This lever lets a coil, or a push button, turn the trip shaft of a breaker. Zero is the shaft's axis at the middle of the lever's seat; x right, y rear, z up.

The seat is a flat 16.4 wide on the 12 mm shaft, 4.5 in front of the axis, with an M4 thread at its middle. The coil's 7 mm striker rises at x = −3, y = −31, from z = −25.5 through 23.5 mm. It reaches 14 N only after 16.5 mm. The shaft needs 0.2 N m and turns front end up; it trips the breaker after 10° and meets its stop at 16°. The button's plate is held by two M4 at (−2, 17) and (1, 30), in x and z, on the lever's front.

A return spring's room begins at x = 11. Its 0.9 mm wire ends in a leg parallel to the shaft at y = 1.8, z = 12. The striker hits hard, 10,000 times. 1,200 a year.

Three things have to be reached from one small seat, so I fold one blank of 2 mm C45. An upright leaf, 16 wide, lies on the shaft's flat and runs up to z = 36 for the button's plate. At the bottom it bends forward into a foot that ends at y = −36, just beyond the striker.

The foot's underside is at z = −9. The striker gets there after 16.5 mm of stroke, when it has its 14 N. On a 31 mm arm the shaft asks for 0.2 N m / 31 mm = 6.5 N. The 7 mm of stroke that are left turn it by 7 / 31 = 0.23 rad, or 13°, which is past the 10° that trip the breaker.

A small ear folds back at the right, its face at x = 11, with a 1.2 mm hole for the spring's leg. Reliefs beside the ear keep its bend from tearing the leaf. The holes for the M4 screws are 4.5. The lever is hardened and tempered because of the blows, then zinced and baked.

CAD program (OpenSCAD, mm):

```openscad
// Trip lever.

$fn = 96;
eps = 0.01;

P2 = -49;  // far end of the return spring's room; this and TRIP_LEVER_X are counted from the breaker's middle
LATCH_FLAT = 4.5;
LEAF_T = 2;
LEAF_BEND = 3;
TRIP_LEVER_X = -68;
TRIP_PAD_SCREWS = [[-2, 17], [1, 30]];
PADDLE_FOOT = [-36, -9];
LATCH_SPRING_RADIUS = 12;
LATCH_SPRING_BEND = 1.8;
LATCH_SPRING_ROOM = 8;
SPRING_HOLE = 1.2;
SCREW_HOLE = 4.5;

ear = P2 - LATCH_SPRING_ROOM - TRIP_LEVER_X;

function arc(centre, radius, from, to, steps = $fn / 4) =
    [for (k = [0:steps])
        let (a = from + (to - from) * k / steps)
        centre + radius * [cos(a), sin(a)]];

// The section of bent sheet with its outer corner at the origin, one leg along +y and one along -x.
module folded(up, along, thickness, radius) {
    outside = radius + thickness;
    centre = [-outside, outside];
    polygon(concat(
        [[0, up]],
        arc(centre, outside, 0, -90),
        [[-along, 0], [-along, thickness]],
        arc(centre, radius, -90, 0),
        [[-thickness, up]]
    ));
}

// A hole through the upright leaf.
module screw_hole(x, z) {
    translate([x, -LATCH_FLAT - LEAF_T / 2, z])
        rotate([90, 0, 0])
            cylinder(d = SCREW_HOLE, h = LEAF_T + 2 * eps, center = true);
}

// In the product's directions, about the trip shaft's axis.
module paddle(top) {
    difference() {
        rotate([90, 0, 90])
            linear_extrude(16, center = true)
                translate([-LATCH_FLAT, PADDLE_FOOT[1]])
                    folded(top - PADDLE_FOOT[1], -LATCH_FLAT - PADDLE_FOOT[0], LEAF_T, LEAF_BEND);
        screw_hole(0, 0);
    }
}

difference() {
    union() {
        difference() {
            paddle(36);
            // reliefs beside the ear
            translate([5, -8, 5.5])
                cube([3 + eps, 8, 10.5]);
        }
        // an ear for the return spring
        translate([ear, -LATCH_FLAT - LEAF_T, 7.5])
            linear_extrude(6.5)
                folded(8 + LATCH_FLAT + LEAF_T, ear - 4, LEAF_T, LEAF_BEND);
    }
    translate([ear - LEAF_T / 2, LATCH_SPRING_BEND, LATCH_SPRING_RADIUS])
        rotate([0, 90, 0])
            cylinder(d = SPRING_HOLE, h = LEAF_T + 2 * eps, center = true);
    for (p = TRIP_PAD_SCREWS)
        screw_hole(p[0], p[1]);
}
```
